A magnetic brake shoe presses with about 8 N on a smooth stainless ring, 51.5 mm in radius, which has a groove 5.15 mm wide round its middle. Its two steel plates have a recess between their toes, 9.2 mm long round the ring and 1.5 mm high at its middle, and span 9.44 mm across. A friction lining is wanted there that shares the load with the toes, keeps them from scoring the ring, and wears at their pace. A light spring presses on its back with 0.5 N. The shoe is moved round the ring by hand, at up to a quarter turn a second, dry and indoors. Make 20 a year.

Steel toes alone would score the ring, so the lining has to be a friction material: a hard, NBR-bonded friction sheet, 1.5 mm thick, which fills the recess to the level of the toes.

The pad is 8.8 mm long, 0.4 mm less than the recess, so it drops in without trimming. Across the shoe it measures 9.44 mm and reaches over both plates, which gives it two edges to be glued to and closes the gap where the spring presses. The corners have a 0.5 mm radius.

It is left flat, although the ring is round. At its ends the ring falls away by 4.4² / (2 × 51.5) = 0.19 mm, so at first the pad touches only along its middle. The steel toes hold its ends off until they too have lost 0.19 mm, and the smooth ring would take far too long to wear that away. Pad and toes are therefore bedded in together on abrasive cloth, wrapped round the ring with its grit outward, until the pad bears over its whole length; then the dust is wiped off. The pad itself stays a plain cut from sheet.

The part in CadQuery (millimetres):

```python
"""Shoe pad. Bedded in with the toes; it shares their load, and keeps the lands from scoring."""

import cadquery as cq

SHOE_T = 1.52
SHOE_GAP = 6.4
SHOE_W = SHOE_GAP + 2 * SHOE_T
SHOE_PAD_L = 8.8
SHOE_PAD_T = 1.5
SHOE_PAD_ROUND = 0.5

result = (
    cq.Workplane("XY")
    .rect(SHOE_PAD_L, SHOE_W)
    .extrude(SHOE_PAD_T)
    .edges("|Z")
    .fillet(SHOE_PAD_ROUND)
)
```
